A power supply module slides into a bay, and its top and left side need closing. Measure x from the outer left side, y from the front face, z from the underside. The outside is 95 wide, 296 long and 41 high.

- The front hood ends at y 40.5; a lap of it continues 1 mm lower.
- A 40 × 40 fan fills the rear left corner from y 239, up to z 41. Nothing fits above it or to its left.
- The base has an upright lip 1 mm inside the left face, with M3 threads at z 5.4, y 60, 140 and 220.
- The right wall's flange has its top at z 40, with M3 threads at x 89, y 75.5 and 268.
- A board leaves through the rear from x 41.5 to 87.5, its top at z 7.6. Keep 1.6 mm above it up to x 59.4 (54 V copper), and 0.5 beyond. Otherwise close the rear against returning hot air; under the board and right of it the base has a rear lip up to z 5.5 (4.4 under the 54 V copper).
- Nothing may stand proud of top or side.
- Needed: 100,000 a year.

The space above the fan is already full, so the cover has to stop round it. It is one L-shaped sheet as far as y 238.5. From there only the part right of the fan runs on, 0.2 mm clear of the frame, and bends down as a rear skirt.

The skirt's lower edge is stepped. It ends at z 9.2 over the 54 V copper and at 8.1 over the rest of the board, which gives the 1.6 and 0.5 mm asked for. Right of the board it reaches down to 5.7.

I choose 1 mm galvanised DX51D from a progressive die. At this volume the die pays, and the sheet needs no coating afterwards. Five countersinks, two on top and three in the left wall, take flush M3 heads. They are 5.5 mm wide and 0.65 deep, so 0.35 mm of straight edge remains under each. Beside the front of the fan, from y 238.5 to 253, the top's edge is cut back by another 1 mm, which leaves 1.2 mm to the frame.

The part in CadQuery (millimetres):

```python
"""Cover. Top, left wall and rear skirt, notched round the fan.

x is measured from the middle of the width, y from the front face, z from the underside.
"""

import cadquery as cq

WIDTH, LENGTH, HEIGHT = 95, 296, 41
SIDE, MID = WIDTH / 2, HEIGHT / 2
T, R, GAP = 1, 1, 0.2  # sheet, inside bend radius, seams
BEND = T + R
SHELL_L = 40.5
CASE_Y = SHELL_L + GAP
SKIRT_STEP_Z = 22
REAR_GAP, POE_GAP = 0.5, 1.6  # the rear wall closes round the board; it keeps further from the 54 V copper, for 1500 V
HEAD_D = 5.5
SINK_HOLE = 4.2
SIDE_SCREW_Z = 5.4
COVER_SCREWS = [(41.5, 75.5), (41.5, 268)]
WALL_SCREWS_Y = (60, 140, 220)  # left wall
FAN = 40
FAN_L = 56
FAN_Y = LENGTH - T - FAN_L
BOARD_T = 1.6
BOARD_Z = 6
FINGERS_X = (-6, 40)
FINGER_PITCH = 2.54
KEY_X = sum(FINGERS_X) / 2 - 2 * FINGER_PITCH  # a slot that keys the socket, and parts 54 V from 12 V
DECK = BOARD_Z + BOARD_T


def folded(plane, wall, foot, end, length):
    """Sheet bent from a wall, with its outside at wall, into the top, which runs to end."""
    way = 1 if end > wall else -1
    return (
        plane.moveTo(wall, foot)
        .lineTo(wall, HEIGHT - BEND)
        .tangentArcPoint((wall + way * BEND, HEIGHT), relative=False)
        .lineTo(end, HEIGHT)
        .lineTo(end, HEIGHT - T)
        .lineTo(wall + way * BEND, HEIGHT - T)
        .tangentArcPoint((wall + way * T, HEIGHT - BEND), relative=False)
        .lineTo(wall + way * T, foot)
        .close()
        .extrude(length)
    )


def block(x0, x1, y0, y1, z0, z1):
    return cq.Workplane("XY", origin=(x0, y0, z0)).box(x1 - x0, y1 - y0, z1 - z0, centered=False)


edge, notch = SIDE - 0.7, -SIDE + FAN + GAP
top = folded(cq.Workplane("XZ", origin=(0, FAN_Y - 0.5, 0)), -SIDE, 0, edge, FAN_Y - 0.5 - CASE_Y)
skirt = folded(cq.Workplane("YZ", origin=(notch, 0, 0)), LENGTH, BOARD_Z - REAR_GAP + GAP, FAN_Y - 1, edge - notch)

cover = (
    top.union(skirt)
    .cut(block(-SIDE, FINGERS_X[1] + REAR_GAP, LENGTH - T, LENGTH, 0, DECK + REAR_GAP))
    .cut(block(-SIDE, KEY_X, LENGTH - T, LENGTH, 0, DECK + POE_GAP))
    .union(block(edge, SIDE, LENGTH - T, LENGTH, SKIRT_STEP_Z, HEIGHT - BEND - 0.5))
    .cut(block(notch, notch + 1, FAN_Y - 0.5, FAN_Y + 14, MID, HEIGHT))
)
cover = (
    cover.copyWorkplane(cq.Workplane("XY", origin=(0, 0, HEIGHT)))
    .pushPoints(COVER_SCREWS)
    .cskHole(SINK_HOLE, HEAD_D, 90)
)
cover = (
    cover.copyWorkplane(cq.Workplane("ZY", origin=(-SIDE, 0, 0)))
    .pushPoints([(SIDE_SCREW_Z, y) for y in WALL_SCREWS_Y])
    .cskHole(SINK_HOLE, HEAD_D, 90)
)

result = cover
```
